- Insulates the sides and floor of a chiller's steel bath, at down to -15 °C in a 30 °C room. The cooling left at that point is 100 W, so the leak should stay well below it.
- Datum, mm: bath's centre and top of its rim.
- Bath: 151.6 x 231.6 outside, upright corners 35.8, floor 140.8 down. Its rim projects, underside 0.8 down.
- Tubes already welded on: at the rear two of 8 mm, ±18 sideways, 15 down, and one of 14 mm, central, 44 down. Below, a drain elbow starts 59 ahead of centre and points forward, ending 102 ahead, axis 159 down; a 15 mm hose follows.
- It must go on from below, past these tubes.
- Room: deck floor 172.5 down, deck sides 187 apart, a wall 135.5 behind centre, and four 12 mm posts at ±82, ±119. Four hooks reach 3.8 in from the deck's sides, 115 down. The bath cover's rim, 184 x 258 inside, hangs to 5.5 down.
- Damp; carries no load.
- Quantity: 2,000 a year.

With only 187 mm between the deck's sides, the insulation has to be thin and good. Rigid polyurethane foam, moulded in one piece, follows the bath closely and has no seams.

The sides are about 11.4 mm thick and the floor 31.7, down to the deck. Counting 11.4 mm everywhere, the leak is 0.131 m² x 0.025 / 0.0114 x 45 K = 13 W, small beside 100 W.

Outside it measures 177 x 257 mm at the top, which leaves 0.5 mm at each end inside the cover's rim. The upright corners have a 48.5 mm radius, which passes the posts with almost 3 mm to spare.

The tubes decide the rest. Three slots in the rear wall are open at the top, so the jacket slides up round the pipes. In the floor, an opening about 22 x 59 mm at its narrowest lets the drain elbow through, and a 26 mm wide tunnel leads its hose out to the front.

Pocket and outside taper by 0.6 degrees and the slots by 3, so the foam leaves its mould.

The part in FreeCAD (millimetres):

```python
"""Jacket.

The origin is on the bath's centre, 400 mm below the top of its rim; the front is toward -y.
TANK_Y and DRAIN_Y are measured from the chiller's front.
"""

import math
import FreeCAD as App
import Part
from FreeCAD import Vector

SHEET = 1.5
DECK_Z = 226
FLOOR_Z = DECK_Z + SHEET
TANK_W, TANK_L, TANK_H, TANK_R, TANK_T, TANK_Y = 150, 230, 140, 35, 0.8, 190
COVER_Z = 402
GASKET_ROOM = 2
TANK_Z = COVER_Z - GASKET_ROOM
JACKET_T = 12.5
JACKET_TOP = TANK_Z - 2
SLOT_DRAFT = 3
DRAIN_Y = 131
DRAIN_Z = 241
OVERFLOW_D = 14
OVERFLOW_Z = 356
TUBE_D = 8
LEG_X = 18
LEG_Z = 385
WALL_PIPES = [(-LEG_X, LEG_Z, TUBE_D), (0, OVERFLOW_Z, OVERFLOW_D), (LEG_X, LEG_Z, TUBE_D)]  # x, z and diameter in the tank's rear wall


def rounded_rectangle(width, length, radius, z):
    x, y = width / 2 - radius, length / 2 - radius
    corners = [(x, y, 0), (-x, y, 90), (-x, -y, 180), (x, -y, 270)]
    arcs = [Part.makeCircle(radius, Vector(cx, cy, z), Vector(0, 0, 1), a, a + 90) for cx, cy, a in corners]
    edges = []
    for i, arc in enumerate(arcs):
        following = arcs[(i + 1) % 4]
        edges += [arc, Part.makeLine(arc.Vertexes[-1].Point, following.Vertexes[0].Point)]
    return Part.Wire(edges)


def tapered_block(width, length, radius, height, taper):
    """Rounded block that hangs from the jacket's top and narrows downwards."""
    inset = height * math.tan(math.radians(taper))
    top = rounded_rectangle(width, length, radius, JACKET_TOP)
    bottom = rounded_rectangle(width - 2 * inset, length - 2 * inset, radius - inset, JACKET_TOP - height)
    return Part.makeLoft([top, bottom], True, True)


def rectangle(x, y, width, length, z):
    w, l = width / 2, length / 2
    return Part.makePolygon([
        Vector(x - w, y - l, z),
        Vector(x + w, y - l, z),
        Vector(x + w, y + l, z),
        Vector(x - w, y + l, z),
        Vector(x - w, y - l, z),
    ])


def jacket_outside():
    body = tapered_block(TANK_W + 2 * JACKET_T + 2, TANK_L + 2 * JACKET_T + 2, TANK_R + JACKET_T + 1,
                         JACKET_TOP - FLOOR_Z, 0.6)
    end = DRAIN_Y - TANK_Y + 10
    for start, top in ((-TANK_L, DRAIN_Z + 14), (3 - TANK_L / 2, DRAIN_Z + 38)):  # tunnel for the drain
        inset = (top - FLOOR_Z) * math.tan(math.radians(4))
        tunnel = Part.makeWedge(-13, FLOOR_Z, -end, -end + inset, -13 + inset,
                                13, top, -start, -start - inset, 13 - inset)
        # the wedge narrows along y: stand it up
        body = body.cut(tunnel.rotated(Vector(0, 0, 0), Vector(1, 0, 0), 90))
    return body.removeSplitter()


def pipe_slots():
    slots = []
    for x, z, d in WALL_PIPES:
        depth = JACKET_TOP - z + d / 2
        inset = depth * math.tan(math.radians(SLOT_DRAFT))
        top = rectangle(x, TANK_L / 2, d + 0.2 + 2 * inset, 4 * JACKET_T, JACKET_TOP)
        bottom = rectangle(x, TANK_L / 2, d + 0.2, 4 * JACKET_T - 2 * inset, JACKET_TOP - depth)
        slots.append(Part.makeLoft([top, bottom], True, True))
    return slots


depth = JACKET_TOP - TANK_Z + TANK_H + TANK_T
grow = TANK_T + (depth - 16) * math.tan(math.radians(0.6))
pocket = tapered_block(TANK_W + 2 * grow, TANK_L + 2 * grow, TANK_R + grow, depth, 0.6)
pocket = pocket.makeFillet(15, [e for e in pocket.Edges if e.CenterOfMass.z < JACKET_TOP - depth + 0.1])

jacket = jacket_outside().cut(pocket)
for slot in pipe_slots():
    jacket = jacket.cut(slot)

result = jacket.removeSplitter()
Part.show(result)
```
